Two dry boxes on an underwater robot hold its valves and its electrics. This part closes three sides of such a box.

- The box is 476 mm long and 260 mm wide outside; the one for the valves is 266 mm wide, as its fourth wall is thicker.
- It stands on a flat floor plate and carries a lid flange 256.5 mm above it. The flange's opening is 463 x 247 mm with 10 mm corners, and should run on smoothly into the walls.
- The fourth, long side is a separate flat wall, 476 mm wide, whose inner face lies 123.7 mm from the box's middle.
- Outside is water at up to 0.8 bar; inside is air at normal pressure.
- No leak is allowed over years of use.
- Yearly need: 60.

Every welded corner is a possible leak, so the three sides are one strip folded to a U, with two bends in place of two upright seams. The inner radius is 10 mm, to match the flange's opening.

The long side is the weak panel, 463 x 256 mm. At 0.08 MPa a 6.35 mm wall with freely supported edges sees 74 MPa. A 3 mm wall would see about 330 MPa, too near the 355 MPa at which S355 yields.

The U is 476 mm wide outside. Its two legs end at 123.7 mm from the middle, where the flat fourth wall is laid across their edges and welded. Top and bottom edges are plain laser cuts, 256.5 mm apart, for continuous welds to flange and floor.

The part in CadQuery (millimetres):

```python
"""Box wall."""

import cadquery as cq

T6 = 6.35
T10 = 9.53
BEND_R = 10
BOX_L = 476
BOX_W = 260
BOX_TOP = 266
BOX_INSIDE = BOX_W / 2 - T6

BOX_IN_L, WALL_H = BOX_L - 2 * T6, BOX_TOP - T10


def make_box_wall():
    inside = (
        cq.Workplane("XY", origin=(0, -BOX_INSIDE, 0))
        .box(BOX_IN_L, BOX_W, WALL_H, centered=(True, False, True))
        .edges("|Z and <Y")
        .fillet(BEND_R)
    )
    return (
        cq.Workplane("XY", origin=(0, -BOX_W / 2, 0))
        .box(BOX_L, BOX_W / 2 + BOX_INSIDE, WALL_H, centered=(True, False, True))
        .edges("|Z and <Y")
        .fillet(BEND_R + T6)
        .cut(inside)
    )


result = make_box_wall()
```
